- Seals a service cover on the flat roof of an orchard cart's electronics housing, against rain, spray and washing (IP54).
- Datum: the centre of the hatch, which is 350 mm across and 400 long, with corners of R15.
- The cover above measures 394 × 444 mm, with corners of R20.
- Twelve spacers, each 10 mm across, stop the cover 4 mm above the roof. They stand 186 mm to each side at 0 and ±140 lengthwise, and 211 mm to front and rear at 0 and ±125 across.
- Room: deck tubes stand 199 mm to each side of the datum, and 232 and 237 mm from it lengthwise.
- The cover is opened for repairs and must seal again.
- Water can stand on the roof. 200 a year.

The spacers set the gap at 4 mm, so the free thickness sets the squeeze. I take 6 mm foam, which gives up a third of its height and can follow a roof and a cover that aren't quite flat. It must be closed-cell: water stands on this roof, and an open foam would soak it up and pass it on.

The frame follows the cover outside and the hatch inside, so it is 22 mm wide. The spacers pass through 10 mm holes in the middle of that width, which leaves 6 mm of foam on either side of each. The seal therefore runs unbroken both inside and outside the screws.

A steel-rule die cuts the outline, the opening and all twelve holes in one stroke. The frame comes out in one piece, with no joints at the corners to leak.

CAD program (FreeCAD, mm):

```python
"""Cover gasket."""

import FreeCAD as App
import Part
from FreeCAD import Vector

SLEEVE_D = 10
HATCH_W = 350
HATCH_L = 400
COVER_RIM = 22
GASKET_T = 6
COVER_SCREWS = [spot for s in (-1, 1) for k in (-1, 0, 1) for spot in ((s * (HATCH_W + COVER_RIM) / 2, 140 * k), (125 * k, s * (HATCH_L + COVER_RIM) / 2))]


def rounded_plate(w, l, t, r):
    plate = Part.makeBox(w, l, t, Vector(-w / 2, -l / 2, 0))
    uprights = [e for e in plate.Edges if abs(e.CenterOfMass.z - t / 2) < 0.001]
    return plate.makeFillet(r, uprights)


width = HATCH_W
length = HATCH_L
screws = COVER_SCREWS

gasket = rounded_plate(width + 2 * COVER_RIM, length + 2 * COVER_RIM, GASKET_T, 20)
gasket = gasket.cut(rounded_plate(width, length, GASKET_T, 15))
holes = [Part.makeCylinder(SLEEVE_D / 2, GASKET_T, Vector(x, y, 0)) for x, y in screws]
gasket = gasket.cut(holes)

result = gasket
Part.show(result)
```
